A ball-shaped cat toy on two wheels must roll upright, so it needs weight at the very bottom, more of it behind the axle than ahead. The same piece holds and guards the battery.

Heights are from the floor; fore and aft from the axle, in mm:
- Soft pouch cell, 20.5 wide, 27 long, 7 thick, underside at 6.8, centre 0.5 behind. It sits on 0.5 foam tape and must not be squeezed or scratched.
- Gear case: two tapping screws of 2 mm, 19.6 behind and 20.7 up, entering flanges that face outwards 13.2 from the middle. Its plates hang down to 8.9, with 21.6 between them beside the cell and 20.8 above it.
- Shell inside: radius 28.7 round 28.8 up, plus radius 22.2 round 2.6 behind, 22.1 up; flat floor at 3.3.
- Two 4 mm rollers in the middle: 11.5 behind, 2.0 up; 15 ahead, 3.5 up.

We need 200,000 a year.

Weight in little room calls for metal. Zinc is over six times as dense as ABS, and it die-casts to a curved underside that follows the shell, 0.15 mm inside it.

The tray's floor lies at 6.3 for the tape. The pocket leaves 0.6 round the cell, so tape set down a little off centre does no harm. The flanks stop at 8.7, under the gear case's plates; the two ends rise between the plates to 11.4 and guard the cell fore and aft.

To move the balance back, the plan is widest behind the axle, and a hollow under the front of the floor leaves 1.3 of metal there.

Two ears, 1.1 thick under the screw heads, reach up outside the case's flanges and share its rear screws, so the keel needs none of its own. Round ways clear the rollers by 0.3.

Slides core the ears' holes. Tumbling takes off the flash, which could cut the pouch.

The model, in build123d:

```python
"""Keel. A zinc tray in the bottom of the ball, heavier at the back. Its walls guard the cell, and two ears hang it on the
gear case's rear screws."""

from functools import cache
from math import cos, radians, sin, tan
from build123d import *

DRAFT = 1.0
ROOT_R = 0.3  # inside corners of bosses and walls
SHELL_R = 30.0
WALL = 1.3
AXLE_Z = 19.5
AXLE_DROP = 9.3
CENTRE_Z = AXLE_Z + AXLE_DROP
BELLY_Z = 2.0  # flat belly
WELL_R, WELL_FLARE, WELL_ROUND = 21.1, 14.0, 0.6
WELL_AT = 23.9
WELL_FLOOR = 1.6
RIB = 1.0
LEAD_IN = 0.3
PLAY = 0.15  # gap between the keel and the shell
CLEAR_D = 2.3
ROLLER_D = 4.0
ROLLER_ROOM = 0.3
REAR_ROLLER, FRONT_ROLLER = ROLLERS = (11.5, 2.0), (-15.0, 3.5)
HEEL_R, HEEL_ANGLE = 24.0, 24.0
CHIN_R, CHIN_ANGLE = 18.0, -30.0  # it stands 1.4 proud of the ball, low at the front
HEEL_Z, HEEL_RAMP, HEEL_WALL = 0.5, 18.0, 1.8
MOTOR_XY = (11.2, 1.2)  # from the axle
PLATE_AT, PLATE_T = 10.4, 1.4
COVER_AT = PLATE_AT + PLATE_T
LOW_TIE = (19.6, MOTOR_XY[1])
CELL_W, CELL_L, CELL_T, CELL_ROOM = 20.5, 27.0, 7.0, 0.6
CELL_Y, CELL_Z = 0.5, 6.8
PAD_T = 0.5
KEEL_CORNERS = [(10.6, -15.1), (12.2, -13.4), (12.2, 1.0), (15.0, 5.0), (15.0, 12.4), (6.0, 20.0)]  # one side, in plan
KEEL_RIM_Z, KEEL_DRAFT, POCKET_DRAFT, POCKET_R = 8.7, 2.0, 3.0, 2.0
KEEL_END_W, KEEL_END_Z = 18.0, 11.4
HOLLOW_W, HOLLOW_L, HOLLOW_Y, HOLLOW_Z = 15.0, 10.0, -5.5, 5.0  # under the front of the floor
EAR_T, EAR_R, EAR_ROOT_Y, EAR_KNEE = 1.2, 2.3, 9.5, (16.6, 15.0)
EAR_HOLE = (LOW_TIE[0], AXLE_Z + LOW_TIE[1])
UP = (Align.CENTER, Align.CENTER, Align.MIN)


def slope(length, angle=DRAFT):
    return abs(length) * tan(radians(angle))


def half_section(*points, rounds=None):
    """A half section through (r, z) points, to revolve about Z. rounds: {index of a corner: radius}."""
    with BuildSketch(Plane.XZ) as section:
        Polygon(*points, align=None)
        for corner, radius in (rounds or {}).items():
            fillet(section.vertices().sort_by_distance((*points[corner], 0))[0], radius)
    return section.sketch


def in_seam(y, z):
    """A point of the product's middle plane, in a shell half's X and Y."""
    return y, z - CENTRE_Z


def swelling_centre(roller, radius, angle):
    """The centre of a sphere that touches the roller from outside, where its tread stands at that angle to the floor."""
    arm = radius - ROLLER_D / 2
    return in_seam(roller[0] - arm * sin(radians(angle)), roller[1] + arm * cos(radians(angle)))


@cache
def helmet(inset):
    """Half of the ball with its flat belly, its heel and its wheel well, inset below the skin. The chin and
    the heel's sole only thicken the wall."""
    spheres = [((0, 0), SHELL_R), (swelling_centre(REAR_ROLLER, HEEL_R, HEEL_ANGLE), HEEL_R - (HEEL_WALL - WALL if inset else 0))]
    underside = [(-SHELL_R, BELLY_Z + inset), (SHELL_R, BELLY_Z + inset)]
    if not inset:
        spheres.append((swelling_centre(FRONT_ROLLER, CHIN_R, CHIN_ANGLE), CHIN_R))
        sole = REAR_ROLLER[0] - HEEL_Z
        underside[1:] = (sole - (BELLY_Z - HEEL_Z) / slope(1, HEEL_RAMP), BELLY_Z), (sole, HEEL_Z), (SHELL_R, HEEL_Z)
    with BuildPart() as half:
        for at, radius in spheres:
            with Locations(at):
                Sphere(radius - inset, arc_size1=0, align=UP, rotation=(0, 0, 180))
        with BuildSketch():
            Polygon(*[in_seam(*point) for point in [(SHELL_R, -AXLE_Z), (-SHELL_R, -AXLE_Z), *underside][::-1]], align=None)
        extrude(amount=SHELL_R, dir=(0, slope(1), 1), mode=Mode.SUBTRACT)
        floor, r = WELL_AT - inset * WELL_FLOOR / WALL, WELL_R + inset
        well = half_section((0, floor), (r, floor), (r + slope(SHELL_R - floor, WELL_FLARE), SHELL_R), (0, SHELL_R),
                            rounds={1: WELL_ROUND + inset / 2})
        revolve(Pos(Y=-AXLE_DROP) * well, Axis((0, -AXLE_DROP, 0), (0, 0, 1)), mode=Mode.SUBTRACT)
    return half.part


def plate_outline(corners, radius=3):
    with BuildSketch() as plate:
        Polygon(*corners, *[(-x, y) for x, y in reversed(corners)], align=None)
        fillet(plate.vertices(), radius)
    return plate.sketch


@cache
def keel_room():
    """The inside of the closed shell, less a clearance."""
    with BuildPart() as room:
        add(LEFT * Pos(0, AXLE_DROP, 0) * helmet(WALL + PLAY))
        mirror(about=Plane.YZ)
    return room.part


def keel_hollow():
    with BuildPart() as hollow:
        with BuildSketch(Plane.XY.offset(BELLY_Z)), Locations((0, HOLLOW_Y)):
            RectangleRounded(HOLLOW_W, HOLLOW_L, POCKET_R)
        extrude(amount=HOLLOW_Z - BELLY_Z, taper=2 * POCKET_DRAFT)
        fillet(hollow.faces().sort_by(Axis.Z)[-1].edges(), 2 * ROOT_R)
    return hollow.part


LEFT = Location(Plane((0, 0, AXLE_Z), x_dir=(0, 1, 0), z_dir=(1, 0, 0)))

floor, (screw_y, screw_z) = CELL_Z - PAD_T, EAR_HOLE
ear_in, ear_top = COVER_AT + PLATE_T, screw_z + EAR_R
with BuildPart() as ear:
    with BuildSketch(Plane.YZ):
        Polygon((EAR_ROOT_Y, floor), (screw_y + EAR_R + 2 * ROOT_R, floor), (screw_y + EAR_R, ear_top), (screw_y - EAR_R, ear_top),
                EAR_KNEE, (EAR_ROOT_Y, KEEL_RIM_Z), align=None)
        fillet(vertices().group_by(Axis.Y)[-1], EAR_R - ROOT_R)
    extrude(amount=SHELL_R)
    with BuildPart(mode=Mode.INTERSECT):
        with BuildSketch(Plane.XZ):  # drafted, and EAR_T thick where it meets the flange under the screw
            lean = [(slope(1) * (z - screw_z + EAR_R + RIB), z) for z in (floor, ear_top)]
            Polygon(*[(ear_in + x, z) for x, z in lean[::-1]], *[(ear_in + EAR_T - x, z) for x, z in lean], align=None)
        extrude(amount=-SHELL_R)
with BuildPart() as pocket:
    with BuildSketch(Plane.XY.offset(floor)), Locations((0, CELL_Y)):
        Rectangle(CELL_W + 2 * CELL_ROOM, CELL_L + 2 * CELL_ROOM)
    extrude(amount=CELL_T, taper=-POCKET_DRAFT)
    fillet(pocket.edges().filter_by(Axis.Y).group_by(Axis.Z)[0], POCKET_R)
    fillet([edge for edge in pocket.edges() if abs(edge.center().Y - CELL_Y) > CELL_L / 2 and edge.center().Z < CELL_Z + CELL_T - RIB], 0.4)
with BuildPart() as keel:
    plan = Pos(Z=BELLY_Z) * plate_outline(KEEL_CORNERS, 1.5)
    extrude(plan, amount=KEEL_END_Z - BELLY_Z, taper=KEEL_DRAFT)
    for side in (1, -1):  # the flanks pass under the gear case; the two ends rise between its plates
        with BuildSketch(Plane.XZ):
            Polygon((side * (KEEL_END_W / 2 + LEAD_IN), KEEL_RIM_Z), (side * SHELL_R, KEEL_RIM_Z), (side * SHELL_R, KEEL_END_Z),
                    (side * KEEL_END_W / 2, KEEL_END_Z), align=None)
        extrude(amount=SHELL_R, both=True, mode=Mode.SUBTRACT)
    add([ear.part, ear.part.mirror(Plane.YZ)])
    add(keel_room(), mode=Mode.INTERSECT)
    add([pocket.part, keel_hollow()], mode=Mode.SUBTRACT)
    with BuildSketch(Plane.YZ):
        with Locations(ROLLERS):  # ways for the rollers, which come in sideways with the shell
            Circle(ROLLER_D / 2 + ROLLER_ROOM)
        with Locations(EAR_HOLE):
            Circle(CLEAR_D / 2)
    extrude(amount=SHELL_R, both=True, mode=Mode.SUBTRACT)

result = keel.part
```
